A mower's cutting deck, about 41 kg with its engine, hangs from four swinging arms. This part joins one arm's pin to the deck.

- The pin's axis lies across the machine, 13 mm above the deck's top.
- The pin has a fitted 8 mm shank with 7 mm of plain length. Its 12 mm shoulder bears on the part's outer face, and an M8 lock nut, 13 mm across flats, on the inner face.
- The arm runs 1.6 mm outside the outer face and is 6 mm thick.
- At the rear arms the deck's flat top ends 29 mm behind the pin.
- The deck is 3 mm sheet. Its sides fold down flush with the part's outer face, over a 6 mm outside radius, so the flat top ends 6 mm inside that face.
- If the deck strikes a post, up to 1,000 N can reach one pin.
- The pins on both sides must line up after the deck is finished.
- Vibration, wet grass; 2,400 a year.

The pin is held on one side only, so its shank needs a long, close seat. At 8 mm the plate takes the whole 7 mm plain shank, and 1,000 N gives 1,000 / (8 × 7) = 18 MPa of bearing pressure. The load acts 4.6 mm outside the face, and the long foot resists that twist.

It is laser-cut S235, welded to the deck. Welding moves things, so the 8 mm hole is drilled and reamed only afterwards, in line with the one across the deck.

The foot runs 44 mm forward of the pin but only 26 mm back, which keeps the rear ones clear of the deck's rear bend. Of its 8 mm thickness only the inner 2 mm stands on the flat top; the other 6 mm lies over the side bend. So it is welded along both sides: a fillet inside, and outside the groove over the bend is filled and dressed flush, because the arm passes 1.6 mm away. From the foot the outline narrows to a rounded head. The seat is masked when the deck is coated, so paint doesn't spoil the fit.

The part in CadQuery (millimetres):

```python
"""Deck lug."""

import cadquery as cq

PIVOT_Z = 311
LEVER_DROP = 98
HANG_Z = PIVOT_Z - LEVER_DROP
DECK_TOP = 200
DECK_LUG_T, DECK_LUG_FOOT, SHANK_D = 8, (-44, 26), 8

(near, far), low = DECK_LUG_FOOT, DECK_TOP - HANG_Z
lug = (
    cq.Workplane("YZ")
    .polyline([(near, low), (far, low), (far, low + 8), (12, 14), (-14, 14), (near, low + 8)])
    .close()
    .extrude(DECK_LUG_T)
    .edges("|X and >Z")
    .fillet(14)
)
lug = lug.cut(cq.Workplane("YZ").circle(SHANK_D / 2).extrude(DECK_LUG_T))

result = lug
```
